At the top of a robot's vertical axis, a ball screw hangs in a pair of 7000 angular contact bearings, each 10 × 26 × 8 mm. The block that holds them passes up to 350 N, up or down, into an upright plate.

With the origin on the screw's axis, y rearward and z from the bench, the plate's face is at y = 36 and is 68 mm wide. M5 screws come through it at x = ±19, and two 4 mm pins, a round one at x = −9 and a diamond one at x = 9, stand 6 mm out of it, all at z = 735. The bearings' upper face must be at z = 745, where a flat retainer clamps them with four M3 screws on a 28 mm square. The slide below rises to z = 703. It is stopped by a 20 mm buffer with M4 stud at (−20, −12), after 2 mm of free run, and sensed by a switch with M3 screws at x = 4.5 and 23.5, y = −16.5. 200 a year.

The stop fixes the underside: 703 + 2 + 20 puts it at z = 725, so the block is about 20 mm high. I mill it from 6061, because its bearing seat must be bored parallel to the back face.

The 26 mm seat is bored from above and leaves a 4 mm thick shoulder with a 22 mm opening. It is 15.6 mm deep for a 16 mm pair, so the bearings stand 0.4 mm proud and the retainer clamps them, not the block.

The thrust acts 36 mm in front of the plate. Tipping about the block's edge, 350 × 36 / 9.6 = 1,310 N is shared by two M5 screws, well within what they hold. The pins slip into reamed holes and fix the screw's place on the plate. At 56 mm wide, the block stays within the plate. Buffer and switch screw into the underside, where the slide meets them.

The part in CadQuery (millimetres):

```python
"""Z bearing block."""

import cadquery as cq

PITCH = {3: 0.5, 4: 0.7, 5: 0.8, 6: 1}
DOWEL_IN = 6
DOWEL = 4
FIT = 0.02

STOP_GAP = 22
SENSOR_HOLES = 9.5
PLATE_FACE = -14
Z_RANGE = (-12, 88)  # the slide's travel, down and up from its place in SLIDE_Z
SCREW_Y = -50
SLIDE_Z = (519, 615)
SLIDE_BOSS = 28
SLIDE_FRONT = -71
THRUST_Z = (SLIDE_Z[1] + Z_RANGE[1] + STOP_GAP, 745)
RETAINER_GAP = 0.4
Z_SENSOR, Z_BUFFER = (14, -66.5), (-20, -62)


def turned(*profile):
    """A solid of revolution about z, from (radius, z) corners."""
    return cq.Workplane("XZ").polyline(profile).close().revolve(360, (0, 0), (0, 1)).val()


def tapped(m, depth):
    """Blind threads, drilled three pitches deeper."""
    core, floor = (m - PITCH[m]) / 2, depth + 3 * PITCH[m]
    return turned((0, 0), (m / 2, 0), (m / 2, -depth), (core, -depth), (core, -floor), (0, -floor - 0.6 * core))


def dowel_hole(past=1):
    """Reamed over size for a dowel that slips in; the drill goes past the reamer."""
    r, core, depth = (DOWEL + FIT) / 2, 3.9 / 2, DOWEL_IN + 0.5
    return turned(
        (0, 0), (r + 0.3, 0), (r, -0.3), (r, -depth),
        (core, -depth), (core, -depth - past), (0, -depth - past - 0.6 * core),
    )


def make_z_bearing_block():
    """Holds the ball screw's pair of 7000 bearings. Here x = 0 is on the screw's axis, y = 0 is 50 behind it, and z is from the bench."""
    low, top = THRUST_Z[0], THRUST_Z[1] - RETAINER_GAP
    front = SLIDE_FRONT - 1

    part = (
        cq.Workplane("XY", origin=(0, front, low))
        .box(2 * SLIDE_BOSS, PLATE_FACE - front, top - low, centered=(True, False, False))
        .edges("|Z").fillet(2)
        .faces(">Z").workplane(origin=(0, SCREW_Y, top))
        .cboreHole(22, 26, 16 - RETAINER_GAP)
        .faces(">Z").edges(cq.selectors.RadiusNthSelector(-1)).chamfer(0.5)
    )

    above = cq.Workplane("XY", origin=(0, SCREW_Y, top))
    behind = cq.Workplane("ZX", origin=(0, PLATE_FACE, sum(THRUST_Z) / 2))  # local (z, x)
    below = cq.Workplane("YX", origin=(0, 0, low))  # local (y, x)
    sensor_x, sensor_y = Z_SENSOR
    buffer_x, buffer_y = Z_BUFFER

    retainer_screws = above.rarray(28, 28, 2, 2).eachpoint(tapped(3, 6), True)
    thrust_screws = behind.pushPoints([(0, -19), (0, 19)]).eachpoint(tapped(5, 12), True)
    thrust_dowels = behind.pushPoints([(0, -9), (0, 9)]).eachpoint(dowel_hole(), True)
    sensor_screws = below.pushPoints(
        [(sensor_y, sensor_x - SENSOR_HOLES), (sensor_y, sensor_x + SENSOR_HOLES)]
    ).eachpoint(tapped(3, 6), True)
    buffer_screw = below.pushPoints([(buffer_y, buffer_x)]).eachpoint(tapped(4, 7.5), True)

    return (
        part.cut(retainer_screws)
        .cut(thrust_screws)
        .cut(thrust_dowels)
        .cut(sensor_screws)
        .cut(buffer_screw)
    )


result = make_z_bearing_block()
```
